We need a cover for the computer box on top of a research quadcopter. It also carries the radio link's two antennas.

1. The box is 130 x 126 mm outside, with 8 mm corners and 2.5 mm walls. Datum: the middle of its rim.
2. It has M3 inserts, 6 mm long in holes 9 mm deep, at (±58, ±56). They stand in corner columns about 11 mm square.
3. Two self-adhesive antennas, 41 x 78 x 1 mm, lie side by side at x = ±21.5 on the outside. They must not stand proud.
4. A 1 mm lead from each antenna enters the box at y = 42.
5. The lid must find its place without the screws and come off for service.
6. Indoor flight; low weight matters, and the antennas must see through it.
7. Three a year.

Radio waves must pass and only three are made a year, so the lid is sintered in PA12, without tooling.

It is a 3 mm plate with the box's outline and a 1.5 mm chamfer round the top. A recess 94 x 90 mm and 1.2 mm deep takes both antennas below the surface, with 1.8 mm of nylon left under them. Two 4 mm holes at y = 42 lie inside the recess and pass the leads.

Four lips, 2 mm deep, locate the lid with 0.3 mm of play to each wall. They are 90 and 94 mm long and stop short of the corner columns. Their lower edges are chamfered to lead in.

At each screw, a 9 mm round foot makes the lid 6 mm thick. An M3 x 12 screw then reaches 6 mm into the box, the full length of the insert. Through the bare 3 mm plate it would reach the bottom of the hole.

The part in CadQuery (millimetres):

```python
"""Computer lid."""

import cadquery as cq

CLEAR = {2: 2.2, 2.5: 2.7, 3: 3.4, 4: 4.5}
LEAD_IN = 0.3  # half the chamfer on the lips' lower edges
CASE, CASE_R, CASE_WALL, LID_T = (130, 126, 46), 8, 2.5, 3
LID_SCREWS = [(x, y) for x in (-58, 58) for y in (-56, 56)]
LID_FOOT, LID_RECESS = (9, 3), (94, 90, 1.2)
ANTENNA, ANTENNA_AT = (41, 78, 1), 21.5

ANTENNA_HOLES = [(x, ANTENNA[1] / 2 + 3) for x in (-ANTENNA_AT, ANTENNA_AT)]


def make_computer_lid():
    length, width, _ = CASE
    lid = (
        cq.Workplane("XY")
        .rect(length, width)
        .extrude(LID_T)
        .edges("|Z")
        .fillet(CASE_R)
        .faces(">Z")
        .edges()
        .chamfer(1.5)
    )
    recess = (
        cq.Workplane("XY", origin=(0, 0, LID_T))
        .rect(*LID_RECESS[:2])
        .extrude(-LID_RECESS[2])
        .edges("|Z")
        .fillet(3)
    )
    lips = (  # lips that locate it in the case
        cq.Workplane("XY")
        .rarray(length - 2 * CASE_WALL - 2.6, 1, 2, 1)
        .rect(2, 90)
        .extrude(-2)
        .rarray(1, width - 2 * CASE_WALL - 2.6, 1, 2)
        .rect(94, 2)
        .extrude(-2)
    )
    lid = lid.cut(recess).union(lips).faces("<Z").edges().chamfer(2 * LEAD_IN)
    feet = (
        cq.Workplane("XY")
        .pushPoints(LID_SCREWS)
        .circle(LID_FOOT[0] / 2)
        .extrude(LID_T + LID_FOOT[1])
    )
    screw_holes = (
        cq.Workplane("XY")
        .pushPoints(LID_SCREWS)
        .circle(CLEAR[3] / 2)
        .extrude(LID_T + LID_FOOT[1])
    )
    antenna_holes = (
        cq.Workplane("XY").pushPoints(ANTENNA_HOLES).circle(4 / 2).extrude(LID_T)
    )
    return lid.union(feet).cut(screw_holes).cut(antenna_holes)


result = make_computer_lid()
```
